- Cylinder of a gas-driven leg on a hopping robot. Datum: its inner end, z = 0.
- Base: a well with its floor at z = 0, a 28.1 mm relief up to z = 1.5, an M28 x 0.5 thread from z = 1.5 to 5.5, then a 28.85 mm bore up to z = 12, sealed by a 27 x 1 O-ring.
- End cap: M28 x 0.5 from z = 91 to 93.4, a 28.1 mm relief up to z = 94.7, then a 27.2 mm pilot up to a roof at z = 96.5. The cap must be able to turn back up to 0.1 mm from its stop.
- Piston: nominal 25.4 mm, with a PTFE seal and an acetal guide band; travels 63 mm. The seal's centre goes from z = 7.75 to 70.75. The room beyond it must breathe.
- Loads: 10.34 bar inside; 607 N sideways at a foot 190 mm from the datum.
- Dry, some dust. 24 needed yearly.

Bending governs here, not pressure. The foot's 607 N puts 104 N m on the tube above its root collar: 220 MPa with a 0.9 mm wall, while 10.34 bar adds only 15 MPa of hoop stress. 7075-T6 yields near 500, so the tube is turned from that, 27.2 mm outside.

The seal and band need a hard, smooth bore. It is honed to 25.44 mm, hard anodised and polished back to 25.40. Threads, O-ring groove, collar and nose are masked from the coat: it would add about 0.05 mm to their diameters, and the nose has only 0.03 mm of play in the cap.

The root has 6 mm of thread, an O-ring groove, and a 28.8 mm collar that fits the well closely and tapers into the tube. At the other end a plain 27.17 mm nose centres the cap, so the short M28 thread only has to hold it. The length is 96.45 mm, which leaves the cap its turn-back. Six 4 mm vents lie at z = 86.5, beyond the seal's travel.

The part in CadQuery (millimetres):

```python
"""Barrel."""

import cadquery as cq

LOBES = 5
PISTON_Z = 53  # the floor of the base's well, which seats the barrel; this and the next three are measured from the robot's centre
COLLAR_Z = 71.6
VENT_Z = 139.5
ROOF_Z = 149.5  # inside the cap
BORE = 25.4
BARREL_D = 27.2
THREAD_D = 28
THREAD_PITCH = 0.5
ROOT_THREAD_L, TOP_THREAD_L = 6, 3.2
GLAND_D, GLAND_W = 27.25, 1.3
COLLAR_D, COLLAR_L, COLLAR_TAPER = 28.8, COLLAR_Z - PISTON_Z, 1.5
PILOT_D, PILOT_PLAY, NOSE_L, NOSE_BREAK = 27.2, 0.03, 2.5, 0.25  # the plain nose centres the cap
NOSE_D = PILOT_D - PILOT_PLAY
NOSE_GAP = THREAD_PITCH / LOBES / 2  # on average: the cap is turned back from the nose by up to a fifth of a turn, until its five lobes face the neighbouring legs
BARREL_L = ROOF_Z - NOSE_GAP - PISTON_Z
VENTS, VENT_D, VENT_CLOCK = 6, 4, 30


def half_section(*corners):
    """The outline of a turned piece, as (radius, height) corners."""
    return cq.Workplane("XZ").polyline(corners).close()


nose, gland = BARREL_L - NOSE_L, ROOT_THREAD_L + GLAND_W
thread, step = nose - TOP_THREAD_L, (THREAD_D - BARREL_D) / 2
barrel = half_section(
    (BORE / 2, 0), (THREAD_D / 2 - step, 0), (THREAD_D / 2, step), (THREAD_D / 2, ROOT_THREAD_L),
    (GLAND_D / 2, ROOT_THREAD_L), (GLAND_D / 2, gland), (COLLAR_D / 2, gland),
    (COLLAR_D / 2, COLLAR_L), (BARREL_D / 2, COLLAR_L + COLLAR_TAPER),
    (BARREL_D / 2, thread - step), (THREAD_D / 2, thread), (THREAD_D / 2, nose - step), (NOSE_D / 2, nose),
    (NOSE_D / 2, BARREL_L - NOSE_BREAK), (NOSE_D / 2 - NOSE_BREAK, BARREL_L), (BORE / 2 + NOSE_BREAK, BARREL_L),
    (BORE / 2, BARREL_L - NOSE_BREAK)).revolve(360, (0, 0, 0), (0, 1, 0))

vent = (
    cq.Workplane("YZ", origin=((BORE - VENT_D) / 2, 0, VENT_Z - PISTON_Z))
    .circle(VENT_D / 2)
    .extrude(VENT_D)
)
for i in range(VENTS):
    barrel = barrel.cut(vent.rotate((0, 0, 0), (0, 0, 1), VENT_CLOCK + i * 360 / VENTS))

result = barrel
```
